Two of these hang side by side under the front of a school robot's deck and hold an upright sensor board. They also take the blow when the robot meets a wall.

Datum: the deck's underside and its front edge, mm. Each bracket hangs from one M3 screw, 7.5 behind the edge, with a 7 mm washer and nut below. The brackets' centrelines are 16 apart, and a plug 7.7 wide must pass between them. The sensor board fixes to the front of each with an M3 screw 38.5 below the deck, on a spacer 8 in diameter and 5 long. Teachers want to refit it higher, in steps of about 10. The front face should stand 1 to 3 ahead of the deck.

In the knock, 23 N pushes the board backward at 14 below the deck, shared by the pair. Needed: 4,000 a year.

An angle from a single strip does this job: clear PET sheet, cut by laser and bent hot along one line. It needs no mould, and PET bends under a knock where a brittle sheet would crack.

The plug limits the width. At 8 mm, the brackets leave 8 mm between them. Strength must then come from thickness. The push acts 24.5 mm above the board's screws, so each bracket takes 11.5 N x 24.5 mm = 282 N mm. Across a slot 4.7 mm of width is left, and 3 mm sheet gives 40 MPa against a yield of about 50. At 2 mm it would be 90.

Three slots, 6 x 3.3 mm at 10 mm pitch, and a round hole above them give the heights. A fourth slot, centred 8.5 mm below the deck, would start at 5.5 mm, inside the bend, which ends at 6 mm; the 8 mm spacer centred there would overhang the flat by 1.5 mm. The top fixing is therefore a 3.3 mm hole 10 mm below the deck, where the spacer just sits flat. From the middle of the slot below, that last step is 8.5 mm. The leg is 44 mm long and stands 2 mm ahead of the deck.

The bend has a 3 mm inside radius and ends 6 mm behind the front face. The screw hole at 9.5 mm therefore gives the 7 mm washer a flat seat.

CAD program (build123d, mm):

```python
"""Sensor bracket. A slotted angle. The upright leg's front is z = 0 and the face against the deck y = 0; the leg runs to -y, the foot to +z."""

from build123d import *

BRACKET_W, BRACKET_T, BRACKET_R = 8, 3, 3  # clear sheet, bent hot
BRACKET_DROP, BRACKET_REACH, BRACKET_Y, BRACKET_SCREW_Y = 44, 14.5, 47, 37.5
BRACKET_SLOTS, BRACKET_PITCH, BRACKET_SLOT_L, BRACKET_SLOT_W, BRACKET_FIRST, BRACKET_CORNER = 3, 10, 6, 3.3, 5.5, 3
BRACKET_SLOT_YS = [BRACKET_FIRST + k * BRACKET_PITCH - BRACKET_DROP for k in range(BRACKET_SLOTS)]
BRACKET_HOLE_Z = BRACKET_Y - BRACKET_SCREW_Y
BRACKET_TOP_HOLE_Y = -10  # round, so that the 8 mm spacer stays on the flat below the bend

inside = (BRACKET_T, -BRACKET_T)
with BuildPart() as bracket:
    with BuildSketch(Plane.ZY) as section:
        Polygon((0, 0), (0, -BRACKET_DROP), (BRACKET_T, -BRACKET_DROP), inside, (BRACKET_REACH, -BRACKET_T), (BRACKET_REACH, 0), align=None)
        fillet(section.vertices().sort_by_distance((0, 0))[0], BRACKET_R + BRACKET_T)
        fillet(section.vertices().sort_by_distance(inside)[0], BRACKET_R)
    extrude(amount=BRACKET_W / 2, both=True)
    fillet(bracket.edges().filter_by(Axis.Z).group_by(Axis.Y)[0] + bracket.edges().filter_by(Axis.Y).group_by(Axis.Z)[-1], BRACKET_CORNER)
    with BuildSketch():
        with Locations(*[(0, y) for y in BRACKET_SLOT_YS]):
            SlotOverall(BRACKET_SLOT_L, BRACKET_SLOT_W, rotation=90)
        with Locations((0, BRACKET_TOP_HOLE_Y)):
            Circle(BRACKET_SLOT_W / 2)
    extrude(amount=BRACKET_T + BRACKET_R, mode=Mode.SUBTRACT)
    with Locations(Plane.ZX * Pos(BRACKET_HOLE_Z, 0)):
        Hole(BRACKET_SLOT_W / 2, BRACKET_T)

result = bracket.part
```
